Design the metal leaf of a tall glazed cabinet door. People look through it at a feeder, so the clear view should be at least 480 × 640 mm.

The opening is 780 mm wide and 982 mm high. Depths are from the cabinet's outer face, with which the door is flush. It turns on two upright pins, one above and one below, 23 mm from the hinge post and 11 mm deep, in bushes of 10 mm outside diameter. It must open past 120°.

Magnetic catches above and below, 58 mm from the other post, have their poles at 21.4 mm. Beside the upper one, at 108 mm, a switch senses steel. Inside, a tube occupies 33 to 58 mm from the hinge post, and a 3 mm steel plate, spot-welded to the sheet at each pin, helps it to hold the bush. A 5 mm pane is fixed behind the window, lapping it by 28 mm. The snap-in pull needs a 56 × 104 mm opening.

Complete, the door weighs about 8 kg. Yearly need: 120.

One sheet of 1.2 mm DC01, laser-cut and folded, makes face, edges and catch plates. The leaf is 774 × 976 mm, 3 mm clear all round, with flanges 19 mm deep.

The pivot holes lie 20 mm from the hinge edge. The rounded heel then swings at a radius of 22 mm, 1 mm inside the post, so the door needs no outside hinge. The holes are drilled after folding to keep them in line.

At top and bottom, near the free edge, the flange is folded again into a tab 100 mm long at 21.4 mm depth. One tab serves both the catch and the switch.

The window is 538 × 720 mm with 70 mm corner radii. It starts 100 mm from the hinge edge, so the lapping pane clears the tube. On the free side, 136 mm of sheet leaves room for the pull.

CAD program (build123d, mm):

```python
"""Feeder door: x and z from the middle of the leaf, the hinge edge at -x; y inward from the outer face."""

from build123d import *

REAR_BAY = 1000
FLOOR, HEIGHT = 100, 1800  # room under the frame; the frame's own height
POST_Y = 110
RAIL_H = 25
WAIST, WAIST_Z = 60, 833  # square waist rail and its underside
SHEET = 1.2
THICK = 2
TOP = FLOOR + HEIGHT
WAIST_TOP = WAIST_Z + WAIST
REAR_SPAN = REAR_BAY - 2 * POST_Y
HEAD_Z = TOP - RAIL_H
GAP = 3
DOOR_DEPTH = 19
STRIKE_W, STRIKE_H, CATCH_IN, SWITCH_IN = 100, 12, 55, 105  # tabs for catch and switch; their places from the free edge
PIVOT_IN = 20
PIVOT_DEPTH = 11
BUSH_D = 10
UPPER_H = HEAD_Z - WAIST_TOP - 2 * GAP
FEEDER_DOOR_W = REAR_SPAN - 2 * GAP
WINDOW_H, WINDOW_R = 720, 70
FEEDER_WINDOW = (100, 538)
DOOR_PULL = (68, 116)
PULL_IN = 45
PULL_RIM = 6
X, Y, Z = Vector(1, 0, 0), Vector(0, 1, 0), Vector(0, 0, 1)
DOWN = (Align.CENTER, Align.CENTER, Align.MAX)
CUT = Mode.SUBTRACT


def at(point, way=Z):
    """A place at point whose z axis points along way."""
    return Plane(Vector(point), z_dir=way).location


def slab(x, y, z, mode=Mode.ADD):
    """A box between two values each of x, y and z; a single number is a size about the middle."""
    spans = [sorted(s) if isinstance(s, tuple) else (-s / 2, s / 2) for s in (x, y, z)]
    with Locations(tuple(s[0] for s in spans)):
        Box(*(s[1] - s[0] for s in spans), align=Align.MIN, mode=mode)


def holes(points, way, d, depth):
    """Plain holes that enter at points on a face that looks along way."""
    if points:
        with Locations(*[at(p, way) for p in points]):
            Cylinder(d / 2, depth, align=DOWN, mode=CUT)


def plate(size, t, r, middle=(0, 0), plane=Plane.XY, mode=Mode.ADD):
    """A rectangle with round corners, t thick along the plane's normal."""
    with BuildSketch(plane) as outline:
        with Locations(tuple(middle)[:2]):
            RectangleRounded(*size, r)
    extrude(outline.sketch, amount=t, mode=mode)


def window(size, r, middle=(0, 0), t=THICK):
    """An opening in a sheet whose face is y = 0."""
    plate(size, -t, r, middle, Plane.XZ, CUT)


def fold(a, b, out, up, leg, t):
    """A square bend of inside radius t with its leg, along the edge a to b of a sheet's inner face."""
    a, b = Vector(a), Vector(b)
    with BuildSketch(Plane(a, x_dir=out, z_dir=out.cross(up))) as section:
        with BuildLine():
            CenterArc((0, t), t, -90, 90)
            CenterArc((0, t), 2 * t, -90, 90)
            Line((0, 0), (0, -t))
            Polyline((t, t), (t, t + leg), (2 * t, t + leg), (2 * t, t))
        make_face()
    extrude(section.sketch, amount=(b - a).length, dir=(b - a).normalized())


def tray(w, h, depth, t, short=0, sides=(X, -X, Z, -Z)):
    """A sheet with its face on y = 0 and flanges toward +y, which stop short of the corners."""
    half = lambda way: w / 2 if way.X else h / 2
    slab(w, (0, t), h)
    for out in sides:
        along = Y.cross(out)
        root, reach = out * (half(out) - 2 * t), half(along) - (short or 3 * t)
        for first, last, deep in ((-reach, reach, 0), (reach, reach + (t if short else 3 * t), t), (-reach, -reach - (t if short else 3 * t), t)):
            p, q = root - out * deep + along * first, out * half(out) + along * last
            slab((p.X, q.X), (0, t), (p.Z, q.Z), CUT)  # the bend's room and its reliefs
        fold(root - along * reach + Y * t, root + along * reach + Y * t, out, Y, depth - 2 * t, t)


def pull_opening(size):
    return size[0] - 2 * PULL_RIM, size[1] - 2 * PULL_RIM


w = FEEDER_DOOR_W
h = UPPER_H
glazing = FEEDER_WINDOW
pull = DOOR_PULL
pull_in = PULL_IN

with BuildPart() as leaf:
    tray(w, h, DOOR_DEPTH, SHEET)
    for side in (-1, 1):
        edge = [((w - CATCH_IN - SWITCH_IN + s * STRIKE_W) / 2, DOOR_DEPTH, side * (h / 2 - SHEET)) for s in (-1, 1)]
        fold(*edge, Y, Z * -side, STRIKE_H - 2 * SHEET, SHEET)
        holes([(PIVOT_IN - w / 2, PIVOT_DEPTH, side * h / 2)], Z * side, BUSH_D, SHEET)
    window(pull_opening(pull), 2, (w / 2 - pull_in, 0))
    if glazing:
        window((glazing[1], WINDOW_H), WINDOW_R, (glazing[0] + glazing[1] / 2 - w / 2, 0))

result = leaf.part
```
